This is the moving table of a belt-driven axis, 600 a year: it joins two guide carriages, both belt ends and the load. Measured from its middle, the beam's centre line and the beam's underside (the beam is 76 mm high), the carriages sit ±52 mm along and 24 mm to one side, 62 mm wide, tops 101 mm up, with M6 threads on 32 × 46 mm and 10 mm grease nipples reaching 98.4 mm along; their 42 mm rail tops out at 89 mm. Two belt clamps, 28 mm wide and 36 mm long, sit ±76 mm along and 24 mm to the other side, up to 100.9 mm; each is drawn inward by an M8 screw 85 mm up, then locked by two M6 screws 24 mm apart, 95 mm up, with ±3.5 mm of adjustment. The load bolts on at 111.5 mm with M6 at ±24 and ±64 mm along, ±24 mm across, and is located by one or two 6 mm dowels, pressed 8 mm deep into a choice of four holes at ±44 mm along, ±24 mm across; the belt pulls up to 1,150 N. The edge on the belt's side takes a steel flag for the limit switches, held over a 0.5 mm shim by two M4 screws 80 mm apart, 100 mm up; the flag must pass 0.7 mm off the beam's side, which lies 60 mm from the centre line. A soft cap 2 mm thick closes each end. Its three pegs, 5 mm long, are squeezed into 3 mm holes: 48 mm toward the belt's side and 84 mm up, 4 mm toward the belt's side and 106 mm up, and 50 mm toward the rail's side and 106 mm up.

Carriages, clamps and load each need accurate faces, so the slide is milled from 6061-T6. It is 200 mm long, just enough to enclose the grease nipples.

One 63 mm wide pocket takes both carriages. Its wall toward the belt is their common datum edge, and the other side has 1 mm of play. The roof above them is 10.5 mm thick; screw heads sink 6.2 mm and leave 4.3 mm to clamp through.

The belt clamps slide in open-ended pockets 28.3 mm wide. M8 threads in the solid middle take the tension screws. The lock screws pass through slots in the slide's edge and pull each clamp against the pocket's outer wall, so the drive force goes through friction there and not through the tension screw alone.

Side by side, the pockets leave a wall of only 2.7 mm behind the outer half of each carriage's datum edge. The inner half is backed by solid metal.

The model, in FreeCAD:

```python
"""Slide."""

import FreeCAD as App
import Part
from FreeCAD import Vector

AXIS_W = 120
PITCH = {2.5: 0.45, 4: 0.7, 5: 0.8, 6: 1, 8: 1.25}
TAP_DRILL = {4: 3.3, 5: 4.2, 6: 5, 8: 6.8}
CLEAR = {4: 4.5, 5: 5.5, 6: 6.6, 8: 9}
HEAD_SEAT = {4: 8, 5: 10, 6: 11, 8: 14}
DOWEL_D = 6
DOWEL_DEPTH = 8
DOWEL_TIGHT = 5.98
BELT_Y = -24
RAIL_BED_Z = 74
RAIL_Y, RAIL_W, RAIL_H = 24, 42, 15
CARRIAGE_W = 62
CARRIAGE_TOP = 27
CARRIAGE_X = 52
CARRIAGE_HOLES = (32, 46)
FLAG_GAP, FLAG_SHIM = 0.7, (100, 18, 0.5)       # the switches are sure to see steel at 1.2; the shim is chosen to give this gap
SLIDE_L, SLIDE_Y, SLIDE_UNDER, SLIDE_TOP = 204, (FLAG_SHIM[2] - FLAG_GAP - AXIS_W / 2, 59), 78, 111.5
END_CAP_T = 2
SLIDE_END = SLIDE_L / 2 - END_CAP_T
PEGS = [(-48, 84), (-4, 106), (50, 106)]
PEG_D = 3
PEG_L = 5
SLIDE_POCKET, POCKET_R, RAIL_GAP = (188, 63), 6.5, 1
POCKET_Y = RAIL_Y + (SLIDE_POCKET[1] - CARRIAGE_W) / 2          # its wall on the belt's side is the carriages' datum edge
SLIDE_HOLES = [(x, y) for x in (-64, -24, 24, 64) for y in (-24, 24)]
SLIDE_DOWELS = [(x, y) for x in (-44, 44) for y in (-24, 24)]
SLIDE_THREAD, CARRIAGE_SEAT = 12.5, 6.2
NIPPLE_WAY = 14
CLAMP_X = 76
CLAMP_POCKET_X = 48
TENSION_Z = 85
TENSION_THREAD = 20
CLAMP_BOSS_W = 28
CLAMP_PLAY = 0.3
LOCK_X, LOCK_Z, LOCK_TRAVEL, LOCK_SEAT = 12, 95, 3.5, 7         # two M6 in slots bolt each clamp to the slide once the belt is tight
FLAG_HOLES = (80, 100)
DOWN = (0, 0, -1)


def corners(w, h):
    return [(a * w / 2, b * h / 2) for a, b in ((-1, -1), (1, -1), (1, 1), (-1, 1))]


def holes(mouths, way, *steps):
    """Stepped holes; each step is (diameter, depth)."""
    return [Part.makeCylinder(d / 2, depth, Vector(*p), Vector(*way)) for p in mouths for d, depth in steps]


def tapped(mouths, way, m, depth):
    return holes(mouths, way, (m, depth), (TAP_DRILL[m], depth + 3 * PITCH[m]))


def block(x0, x1, y0, y1, z0, z1):
    return Part.makeBox(x1 - x0, y1 - y0, z1 - z0, Vector(x0, y0, z0))


def pocket(x, y, length, width):
    """A pocket with round corners, from the slide's underside to its roof."""
    box = block(x - length / 2, x + length / 2, y - width / 2, y + width / 2, SLIDE_UNDER, roof)
    return box.makeFillet(POCKET_R, [e for e in box.Edges if e.BoundBox.ZLength > 1])


def slot(x, width, depth):
    """A slot along x, sunk into the slide's edge."""
    y, r = SLIDE_Y[0], width / 2
    x0, x1 = x - LOCK_TRAVEL, x + LOCK_TRAVEL
    a, b = Vector(x0, y, LOCK_Z - r), Vector(x1, y, LOCK_Z - r)
    c, d = Vector(x1, y, LOCK_Z + r), Vector(x0, y, LOCK_Z + r)
    wire = Part.Wire([
        Part.LineSegment(a, b).toShape(),
        Part.Arc(b, Vector(x1 + r, y, LOCK_Z), c).toShape(),
        Part.LineSegment(c, d).toShape(),
        Part.Arc(d, Vector(x0 - r, y, LOCK_Z), a).toShape(),
    ])
    return Part.Face(wire).extrude(Vector(0, depth, 0))


def carriage_holes(x):
    return [(x + a, RAIL_Y + b) for a, b in corners(*CARRIAGE_HOLES)]


def flag_holes():
    return [(side * FLAG_HOLES[0] / 2, SLIDE_Y[0], FLAG_HOLES[1]) for side in (-1, 1)]


def lock_slots():
    """The x of each slot's middle in the slide's edge."""
    return [side * (CLAMP_X + k * LOCK_X) for side in (-1, 1) for k in (-1, 1)]


end, roof = SLIDE_END, RAIL_BED_Z + CARRIAGE_TOP
slide = block(-end, end, *SLIDE_Y, SLIDE_UNDER, SLIDE_TOP)

# Room for the carriages, their nipples, the belt clamps and the rail
cuts = [
    pocket(0, POCKET_Y, *SLIDE_POCKET),
    block(-SLIDE_L / 2, SLIDE_L / 2, RAIL_Y - NIPPLE_WAY / 2, RAIL_Y + NIPPLE_WAY / 2, SLIDE_UNDER, roof),
]
for side in (-1, 1):
    cuts.append(pocket(side * end, BELT_Y + CLAMP_PLAY / 2, 2 * (end - CLAMP_POCKET_X), CLAMP_BOSS_W + CLAMP_PLAY))
cuts.append(block(-end, end, RAIL_Y - RAIL_W / 2 - RAIL_GAP, RAIL_Y + RAIL_W / 2 + RAIL_GAP, SLIDE_UNDER, RAIL_BED_Z + RAIL_H + RAIL_GAP))

# Sunk slots for the clamps' lock screws
for width, depth in ((HEAD_SEAT[6], LOCK_SEAT), (CLEAR[6], BELT_Y - SLIDE_Y[0])):
    cuts += [slot(x, width, depth) for x in lock_slots()]

for side in (-1, 1):
    cuts += holes([(x, y, SLIDE_TOP) for x, y in carriage_holes(side * CARRIAGE_X)], DOWN, (HEAD_SEAT[6], CARRIAGE_SEAT), (CLEAR[6], SLIDE_TOP - roof))
    cuts += tapped([(side * CLAMP_POCKET_X, BELT_Y, TENSION_Z)], (-side, 0, 0), 8, TENSION_THREAD)
    cuts += holes([(side * end, *p) for p in PEGS], (-side, 0, 0), (PEG_D, PEG_L + 1))
cuts += tapped([(x, y, SLIDE_TOP) for x, y in SLIDE_HOLES], DOWN, 6, SLIDE_THREAD)
cuts += holes([(x, y, SLIDE_TOP) for x, y in SLIDE_DOWELS], DOWN, (DOWEL_TIGHT, DOWEL_DEPTH), (DOWEL_D - 0.2, SLIDE_THREAD))
cuts += tapped(flag_holes(), (0, 1, 0), 4, 8)

for tool in cuts:
    slide = slide.cut(tool)

result = slide.removeSplitter()
Part.show(result)
```
